- Closes the gearbox of a floor robot's left side brush and carries its motor.
- Datum: motor shaft at the motor's face. x toward the output shaft, z into the gearbox.
- Motor: 24.4 across, lies at z below 0, centring boss 6.4, two M2 threads at y ±8.
- Gearcase rim at z 1.6: a band round circles of radius 13, 16.1 and 14.1 at x 0, 15.75 and 29.5; wall 1.6.
- Intermediate gear at x 15.75, on a 2 mm pin that ends at z 0.7. Its wheel, 13.8 in radius, fills z 2.3 to 4.8.
- Output gear at x 29.5: its end face, a ring of radius 1.9 to 4, lies at z 5.4.
- Screws, 2.9 mm, into the chassis at (-16.5, 0), (5, 18.5) and (46.4, 4.5).
- Pushing a new brush on loads the output gear toward the lid with about 30 N.
- 50,000 a year.

Most of the time this is a dust cover; the hard moment is the 30 N push when a brush goes on. The lid must catch the output gear, but not on its axis: the intermediate wheel reaches x 29.6 and sweeps over it. So a 2.6 mm post stands 3.2 mm beyond the axis, clear of that wheel by 1.7 mm, and ends 0.2 mm short of the gear's ring.

The push then runs to the third screw, 14 mm away. Two ribs, 3 mm high, lead it there along the outer face, beside the motor. The rest is a 1.6 mm ABS plate, moulded, with ears for the other two screws.

A low rim, 0.5 mm high, drops inside the gearcase wall with 0.1 mm of play and sets the shaft distance, so nobody adjusts it. A 6.55 mm hole centres the motor. A pad with a blind 2.14 mm hole steadies the pin and keeps the intermediate gear in place.

The model, in build123d:

```python
"""Left side lid."""

from functools import cache
from math import acos, atan2, cos, hypot, pi, radians, sin, tan
from build123d import *

SIDES = (-1, 1)
CUT = Mode.SUBTRACT
THIN = 1.6
RIB_T = 1.3
DRAFT = 1.0
BIG, SMALL = 2.9, 2.2  # the two sizes of thread-forming screw
CLEAR = {BIG: 3.3, SMALL: 2.6}
PIN = (2, 14)
PIN_Z = 0.7
PIN_LOOSE = PIN[0] + 0.14
SIDE_STAGES = [(0.5, 9, 54), (0.5, 9, 46)]
SIDE_DEPTH = 9.6
SIDE_EARS = [(-16.5, 0), (5, 18.5)]
SIDE_NOSE_REACH, SIDE_NOSE_TURN, SIDE_NOSE_R = 17.5, 15, 5  # a third, flat ear, placed from the output
SIDE_RIB_Y, SIDE_RIB_H = 4, 3  # two ribs on the lid lead the push of a brush that is put on to that ear
MOTOR_HOLES = {"wheel": 8.5, "side": 8, "roller": 8}  # each side of the shaft of an RK-370, an RF-310 and an RS-385
MOTOR_THREADS = {"wheel": (3, 0.5), "side": (2, 0.4), "roller": (2.5, 0.45)}  # their screws have a locking patch


def shafts(stages):
    """Where the shafts of a gear train stand, in a row from the motor."""
    at = [0]
    for module, pinion, wheel in stages:
        at.append(at[-1] + module * (pinion + wheel) / 2)
    return at


SIDE_SHAFTS = shafts(SIDE_STAGES)
SIDE_NOSE = Pos(SIDE_SHAFTS[-1], 0) * Rot(0, 0, -SIDE_NOSE_TURN)  # in the right gearbox: x from the output to the third ear
SIDE_NOSE_AT = tuple((SIDE_NOSE * Pos(SIDE_NOSE_REACH, 0)).position)


def outline(corners, grow=0.0):
    """A face through corners (x, y, radius), its sides moved outward by grow."""
    points = [Vector(c[0], c[1]) for c in corners]
    radii = [c[2] if len(c) > 2 else 0 for c in corners]
    if sum(a.cross(b).Z for a, b in zip(points, points[1:] + points[:1])) < 0:
        points, radii = points[::-1], radii[::-1]
    ends = []
    for k, (p, r) in enumerate(zip(points, radii)):
        a, b = (p - points[k - 1]).normalized(), (points[(k + 1) % len(points)] - p).normalized()
        turn = atan2(a.cross(b).Z, a.dot(b))
        out = Vector(a.Y + b.Y, -a.X - b.X).normalized()
        p += out * (grow / cos(turn / 2))
        way = 1 if turn > 0 else -1
        r = max(r + way * grow, 0) if r else 0
        reach = r * abs(tan(turn / 2))
        ends.append((p - a * reach, p - out * (way * r * (1 / cos(turn / 2) - 1)), p + b * reach, r))
    edges = []
    for k, (start, middle, end, r) in enumerate(ends):
        edges.append(Edge.make_line(ends[k - 1][2], start))
        if r:
            edges.append(Edge.make_three_point_arc(start, middle, end))
    return Face(Wire(edges))


def rect(x0, x1, y0, y1, r=0.0, grow=0.0):
    return outline([(x0, y0, r), (x1, y0, r), (x1, y1, r), (x0, y1, r)], grow)


def oblong(size, r=0.0, grow=0.0, at=(0, 0)):
    return rect(at[0] - size[0] / 2, at[0] + size[0] / 2, at[1] - size[1] / 2, at[1] + size[1] / 2, r, grow)


def hull(circles, grow=0.0):
    """The face that a band round the circles (x, y, radius) encloses."""
    circles = [(x, y, r + grow) for x, y, r in circles]
    touched = [max(circles, key=lambda c: c[0] * cos(radians(a + 0.3)) + c[1] * sin(radians(a + 0.3)) + c[2])
               for a in range(360)]
    ring = [c for k, c in enumerate(touched) if c != touched[k - 1]]
    pairs = list(zip(ring, ring[1:] + ring[:1]))
    normals = [atan2(b[1] - a[1], b[0] - a[0]) - acos((a[2] - b[2]) / hypot(b[0] - a[0], b[1] - a[1])) for a, b in pairs]

    def on(c, angle):
        return c[0] + c[2] * cos(angle), c[1] + c[2] * sin(angle)

    edges = []
    for k, (a, b) in enumerate(pairs):
        start, end = normals[k - 1], normals[k]
        edges.append(Edge.make_three_point_arc(on(a, start), on(a, start + (end - start) % (2 * pi) / 2), on(a, end)))
        edges.append(Edge.make_line(on(a, end), on(b, end)))
    return Face(Wire(edges))


def prism(face, z0, z1, draft=DRAFT):
    """The face at z0, drawn to z1; it narrows on the way, or widens if the draft is negative."""
    solid = Solid.extrude(face.moved(Pos(0, 0, z0)), (0, 0, z1 - z0))
    if not draft:
        return solid
    sides = [f for f in solid.faces() if abs(f.normal_at().Z) < 0.5]
    return solid.draft(sides, Plane((0, 0, z0), z_dir=(0, 0, z1 - z0)), draft)


def post(at, d, z0, z1, draft=DRAFT):
    """A round post or hole, d across at z0."""
    plane, length = Plane((*at[:2], z0), z_dir=(0, 0, z1 - z0)), abs(z1 - z0)
    if not draft:
        return Solid.make_cylinder(d / 2, length, plane)
    return Solid.make_cone(d / 2, d / 2 - length * tan(radians(draft)), length, plane)


def seat(at, d, mouth, end, lead=0.4):
    """A plain bore with a lead-in chamfer at its mouth."""
    inward = lead if end > mouth else -lead
    return turned([(0, mouth), (d / 2 + lead, mouth), (d / 2, mouth + inward), (d / 2, end), (0, end)], at)


def turned(profile, at=(0, 0)):
    """A body of revolution from (radius, z, corner radius)."""
    return Solid.revolve(Plane.XZ * outline(profile), 360, Axis.Z).moved(Pos(*at))


def spot(place, x=0, y=0, z=0):
    return tuple((place * Pos(x, y, z)).position)


def motor_holes(kind, boss_d, z0, z1):
    return [post((0, 0), boss_d + 0.15, z0, z1, 0),
            *[post((0, s * MOTOR_HOLES[kind]), MOTOR_THREADS[kind][0] + 0.3, z0, z1, 0) for s in SIDES]]


SIDE_HULL = [(0, 0, 13), (SIDE_SHAFTS[1], 0, 16.1), (SIDE_SHAFTS[2], 0, 14.1)]
SIDE_GEAR_Z = (2.3, 4.8, SIDE_DEPTH - 0.3)  # the first stage lies between the first two, the second beyond


def side_ear(x, y):
    return hull([(x, -y, 3.2), (x * 0.7, -y * 0.7, 1.8)])


def side_nose():
    return hull([(SIDE_NOSE_REACH, 0, SIDE_NOSE_R), (0, 0, 2 * SIDE_NOSE_R)]).moved(SIDE_NOSE)


@cache
def make_side_lid_right():
    with BuildPart() as lid:
        add([prism(face, THIN, 0) for face in (hull(SIDE_HULL), side_nose(), *[side_ear(*at) for at in SIDE_EARS])])
        add([prism(oblong((2 * SIDE_NOSE_REACH - 1, RIB_T), at=(1.5, s * SIDE_RIB_Y)), 0, -SIDE_RIB_H).moved(SIDE_NOSE)
             for s in SIDES])
        add(prism(hull(SIDE_HULL, -THIN - 0.1), THIN, THIN + 0.5, 5) - prism(hull(SIDE_HULL, -THIN - 1.1), THIN, THIN + 0.5, -5))
        add([post((SIDE_SHAFTS[1], 0), 4.4, THIN, SIDE_GEAR_Z[0] - 0.2),
             post(spot(SIDE_NOSE, 3.2), 2.6, THIN, SIDE_GEAR_Z[1] + 0.4)])  # takes the push of a brush that is put on
        add([*motor_holes("side", 6.4, 0, THIN), seat((SIDE_SHAFTS[1], 0), PIN_LOOSE, SIDE_GEAR_Z[0] - 0.2, PIN_Z - 0.1),
             post(SIDE_NOSE_AT, CLEAR[BIG], 0, THIN, 0),
             *[post((x, -y), CLEAR[BIG], 0, THIN, 0) for x, y in SIDE_EARS]], mode=CUT)
    return lid.part


with BuildPart() as lid:
    add(mirror(make_side_lid_right(), Plane.XZ, mode=Mode.PRIVATE))

result = lid.part
```
